- Gives a mower's black wheel six coloured accents, one in each spoke of its cover. 60,000 a year.
- Datum: outer face of the wheel's web, on the axle; z outward, mm.
- Cover: six slots, 60° apart, from radius 26.6 to 62.4 and 10.8 wide, with 3.4 corner radii at z 21; they widen inward by 1° a side.
- The cover's inner face lies at z 14.4 out to radius 24. A collar, 32 across, hangs from it round the axle.
- The spokes' tops lie near z 12. The hub cap ends at z 20; the accents should start level with it and fall outward.
- The cover is screwed to the web, on which its three bosses stand at radius 74; no further fasteners.
- Scrapes along kerbs, sun, wet grass. Must not rattle or fall out.

Six loose accents would mean six snaps that can fail, so I join them behind the cover into one orange ASA moulding. The colour goes right through, so a kerb scrape doesn't show another one.

A ring, 41 mm across with a 36 mm bore, clears the collar. It is 14.7 mm high, 0.3 mm more than the space between the wheel's web and the cover, so that screwing on the cover bows the cover slightly and clamps the ring. Just filling the space, at 14.4 mm, isn't enough: the cover's bosses stand on the web too, so a ring moulded 0.1 mm short is loose and rattles. The bowed cover lifts its collar, behind which the hub cap catches, by about 0.3 mm, so I ask the cap's designer to move its catch outward by as much.

From the ring, six ties, 6 × 2.5 mm, lead to the bars. Each bar runs from radius 27 to 62, is 10 mm wide, and keeps 0.4 mm from its slot all round, so six bars enter together without a fight. Their tops start at z 20 and fall outward at 6°.

The ties alone are too weak for kerbs. If the bars end level with them, 7 mm above the web, a push on a bar's outer end bends its tie with a lever of 41.5 mm. The tie's section modulus is 6 × 2.5² / 6 = 6.25 mm³, and ASA yields at about 45 MPa, so 7 N is enough; a bar that breaks off can fall out through its slot. So the bars' walls go on down to the web, at z 0, and the web takes the push. Below the ties their outsides taper toward the web, as the ring's does, to leave the mould.

The bars are hollow from behind, with 2 mm walls that thin to 1.8 at the web, against sink marks on the visible face. Sides have 1° of draft, the same as the slots.

The model, in build123d:

```python
"""Spoke accents. Six bars on a ring that is caught between wheel and cover.
z runs outward along the axle, but the web's outer face, the brief's z 0, lies at z = 170 here (WEB_X)."""

import math
from build123d import *

RIB = 2
DRAFT, FINE_DRAFT = 1, 0.6
WHEEL_X = 148
WHEEL_W = 26
SPOKES = 6
COVER_R = 87
COVER_T = 2.2
INLAY_R = (27, 62)
INLAY_W = 10
WEB_X = 170


def lean(height, angle=DRAFT):
    return abs(height) * math.tan(math.radians(angle))


def peg(places, d, tip, root, angle=FINE_DRAFT, mode=Mode.ADD):
    """Round bosses or holes along z: d across at the tip, growing toward the root."""
    wide, low = d / 2 + lean(root - tip, angle), min(tip, root)
    with Locations(*[(x, y, low) for x, y, *_ in places]):
        if angle:
            Cone(*((wide, d / 2) if root < tip else (d / 2, wide)), abs(tip - root), align=(Align.CENTER, Align.CENTER, Align.MIN), mode=mode)
        else:
            Cylinder(d / 2, abs(tip - root), align=(Align.CENTER, Align.CENTER, Align.MIN), mode=mode)


def pad(x0, x1, y0, y1, r, tip, root, angle=DRAFT, mode=Mode.ADD):
    """A block or pocket with corners of radius r: these sizes at the tip, growing toward the root."""
    sections = []
    for z, more in ((tip, 0), (root, lean(root - tip, angle))):
        with BuildSketch(Plane(origin=((x0 + x1) / 2, (y0 + y1) / 2, z)), mode=Mode.PRIVATE) as section:
            w, h = abs(x1 - x0) + 2 * more, abs(y1 - y0) + 2 * more
            RectangleRounded(w, h, r + more) if r else Rectangle(w, h)
        sections.append(section.sketch)
    if angle:
        return loft(sections, ruled=True, mode=mode)
    return extrude(sections[0], root - tip, dir=(0, 0, 1), mode=mode)


COVER_X = WHEEL_X + WHEEL_W
FACE_INSIDE = [(COVER_R - COVER_T, -1), (COVER_R - 2.4, 4.1), (COVER_R - 3.3, 4.9), (79.6, 5.2), (72.6, 0.6), (32, 2.3), (24.1, 10.4), (0, 10.4)]


def inlay_bar(more, top, mode=Mode.ADD):
    return pad(INLAY_R[0] - more, INLAY_R[1] + more, -INLAY_W / 2 - more, INLAY_W / 2 + more, 3 + more, COVER_X + top, COVER_X + 3, DRAFT, mode)


SQUEEZE = 0.3  # the ring's excess height, by which the cover clamps it
seat = COVER_X + FACE_INSIDE[-1][1] + SQUEEZE
with BuildPart() as accents:
    with BuildPart(mode=Mode.PRIVATE) as bar:
        for wall, mode in ((0, Mode.ADD), (RIB, Mode.SUBTRACT)):
            with BuildPart(mode=mode):
                inlay_bar(-wall, 17)
                more = lean(17 - 3) - wall  # the bar's growth down to the ties; from there its walls go on to the web, which takes a kerb's push
                pad(INLAY_R[0] - more, INLAY_R[1] + more, -INLAY_W / 2 - more, INLAY_W / 2 + more, 3 + more, COVER_X + 3, WEB_X, DRAFT if wall else -DRAFT)
                with Locations(Location((INLAY_R[0], 0, COVER_X + 16 - wall), (0, 6, 0))):
                    Box(100, 20, 10, align=(Align.CENTER, Align.CENTER, Align.MIN), mode=Mode.SUBTRACT)
        pad(19, INLAY_R[0] + 1, -3, 3, 0, COVER_X + 3, COVER_X + 5.5, 0)
    peg([(0, 0)], 41, COVER_X + 3, seat, -DRAFT)
    peg([(0, 0)], 41, COVER_X + 3, WEB_X, -DRAFT)
    peg([(0, 0)], 35.8, seat, WEB_X, DRAFT, Mode.SUBTRACT)
    with PolarLocations(0, SPOKES):
        add(bar.part)

result = accents.part
```
